Background: two rubber blades, 28 mm apart, form the suction channel of a squeegee. At each end the channel is open, and air that enters there is lost for drying.
- Close the gap between the blades at one end, from the plastic carrier's lower edge down to the blades' lower edge, 14 mm below it.
- The carrier has a pocket for the piece: 20 mm wide and 28.5 mm deep, 2.8 mm thick at its mouth and 2.1 mm at its roof.
- In use the floor stands 2.5 mm above the free blades' edge, so the piece has to give like the blades.
- Suction up to 15 kPa; wet grit and detergent.
- It must stay in place when the squeegee is lifted, and be replaced by hand.
- Two per machine, 8,000 a year.

The piece has to bend with the blades, so it is natural rubber too, 3 mm thick and die cut from sheet.

It has two widths. The lower part is 28.3 mm wide and 14 mm high, which presses it against both blades by 0.15 mm a side and closes the gap down to their edge. Above that a tongue, 19.6 mm wide, goes 22 mm up into the carrier's pocket. The shoulders between the two stop against the carrier's lower edge and so set the height.

The tongue needs no screw or glue. The pocket is thinner than the rubber and narrows upward, so the tongue is squeezed by 0.2 mm at the mouth and about 0.7 mm at its top. That holds it when the squeegee is lifted, and a firm pull still takes it out. The tongue ends 6.5 mm short of the roof, and its upper corners are rounded to 3 mm to start it in.

The part in build123d (millimetres):

```python
"""Tip seal. Closes the channel between the blades' tips, so that the air comes in only by the notches in the front blade; its tongue is squeezed in the carrier. Drawn flat: y is up, from the blades' lower edge, and the carrier's lower edge is at y = 14."""

import math
from build123d import *

CHANNEL = 28
BLADE_T = 3
CARRIER_Z = (14, 45.5)
TIP_SEAL_TOP = 36


def tan(angle):
    return math.tan(math.radians(angle))


def both(half):
    """A symmetric outline from the corners of its +x half."""
    return [*half, *((-c[0], *c[1:]) for c in reversed(half) if c[0])]


def outline(corners, grow=0, plane=Plane.XY):
    """A closed wire through corners (x, y) or (x, y, radius), moved outward by grow."""
    points = [Vector(c[0], c[1]) for c in corners]
    following = points[1:] + points[:1]
    hand = math.copysign(1, sum(a.cross(b).Z for a, b in zip(points, following)))
    ways = [(b - a).normalized() for a, b in zip(points, following)]
    bends = []
    for k, corner in enumerate(corners):
        a, b = ways[k - 1], ways[k]
        turn = math.atan2(a.cross(b).Z, a.dot(b))
        tip = points[k] + Vector(a.Y + b.Y, -a.X - b.X) * (hand * grow / (1 + a.dot(b)))
        r = max(corner[2] + grow * math.copysign(1, turn * hand), 0.2) if len(corner) > 2 and corner[2] else 0
        leg = r * math.tan(abs(turn) / 2)
        bends.append((tip - a * leg, tip + (b - a).normalized() * (r / math.cos(turn / 2) - r) if r else None, tip + b * leg))
    edges = []
    for (start, middle, end), (onward, _, _), way in zip(bends, bends[1:] + bends[:1], ways):
        assert (onward - end).dot(way) > -1e-5, f"the radii at {tuple(end)} overlap"
        if middle is not None:
            edges.append(Edge.make_three_point_arc(*map(plane.from_local_coords, (start, middle, end))))
        if (onward - end).length > 1e-5:
            edges.append(Edge.make_line(*map(plane.from_local_coords, (end, onward))))
    return Wire(edges)


def stack(corners, levels, plane=Plane.XY):
    """A ruled loft of one outline through levels (height, grow)."""
    return Solid.make_loft([outline(corners, grow, plane.offset(z)) for z, grow in levels], ruled=True)


def slab(corners, z0, z1, plane=Plane.XY, draft=0, grow=0):
    """An extrusion from z0 to z1 that narrows by its draft."""
    if draft:
        return stack(corners, [(z0, grow), (z1, grow - abs(z1 - z0) * tan(draft))], plane)
    return Solid.extrude(Face(outline(corners, grow, plane.offset(z0))), plane.z_dir * (z1 - z0))


def join(*features):
    add(list(features))


SPACER_L = 20

half, tongue, z = CHANNEL / 2 + 0.15, SPACER_L / 2 - 0.2, CARRIER_Z[0]
with BuildPart() as seal:
    join(slab(both([(half, 0), (half, z), (tongue, z), (tongue, TIP_SEAL_TOP, 3)]), 0, BLADE_T))

result = seal.part
```
